Loose carbide in a lamp's pot must be kept from bouncing on the road, yet be free to push upward as it turns to lime; this plate rests on it under a spring. Measured from the top of the floor's raised centre, the pot's floor is flat to about 9 mm radius, then falls 6 mm by 21.5 mm radius and meets the 55 mm bore in a 4.5 mm corner, while the mouth above is only 52.6 mm wide. The plate is soldered to a guide tube of 13 mm outside diameter that starts at its underside and stands upward, and carries a coil spring of 17.6 mm inside and 20 mm outside diameter that pushes with 2 to 18 N; damp acetylene is all round, and 50,000 are needed a year.

A thin plate with a turned edge is a press job, so I draw it from 0.5 mm C272 brass, which also takes the solder.

The mouth sets the diameter: 52 mm passes it with 0.3 mm a side and leaves 1.5 mm to the 55 mm bore, so only crumbs get by. The edge turns down 3.5 mm below the plate. That stiffens the thin sheet against the spring, and the rounded corner helps it out past the lip. With the plate resting on the floor's centre the edge still clears the pot's bottom corner by 0.9 mm.

In the middle a collar of 13.2 mm bore is drawn up 2 mm round the guide tube. It gives the solder a proper lap with 0.2 mm of gap. Being 14.2 mm outside, it stands inside the spring and keeps it near the centre.

The common drawing brass, C260, is too rich in copper for acetylene: it holds about 70%, where 65% is the usual limit, and damp gas can form explosive copper acetylide on it. So the sheet is C272, of 62 to 65% copper, which presses and solders at the same 0.5 mm and needs no plating.

The model, in CadQuery:

```python
"""Follower."""

import cadquery as cq

T = 0.5  # brass sheet, C272: no more than 65% copper, for acetylene
GAP = 0.2  # on the diameter of a soldered seat
FOLLOWER_D, FOLLOWER_RIM, FOLLOWER_COLLAR = 52, 4, 2.5
HUB_D = 13
RIM_BEND, COLLAR_BEND = 2, 0.6  # radii on the upper face of the sheet

rim = FOLLOWER_D / 2
seat = (HUB_D + GAP) / 2

# The section of the sheet, turned about the upright
result = (
    cq.Workplane("XZ")
    .moveTo(rim, T - FOLLOWER_RIM)
    .lineTo(rim, T - RIM_BEND)
    .tangentArcPoint((rim - RIM_BEND, T), relative=False)
    .lineTo(seat + T + COLLAR_BEND, T)
    .tangentArcPoint((seat + T, T + COLLAR_BEND), relative=False)
    .lineTo(seat + T, FOLLOWER_COLLAR)
    .lineTo(seat, FOLLOWER_COLLAR)
    .lineTo(seat, T + COLLAR_BEND)
    .tangentArcPoint((seat + T + COLLAR_BEND, 0), relative=False)
    .lineTo(rim - RIM_BEND, 0)
    .tangentArcPoint((rim - T, T - RIM_BEND), relative=False)
    .lineTo(rim - T, T - FOLLOWER_RIM)
    .close()
    .revolve(360, (0, 0, 0), (0, 1, 0))
)
```
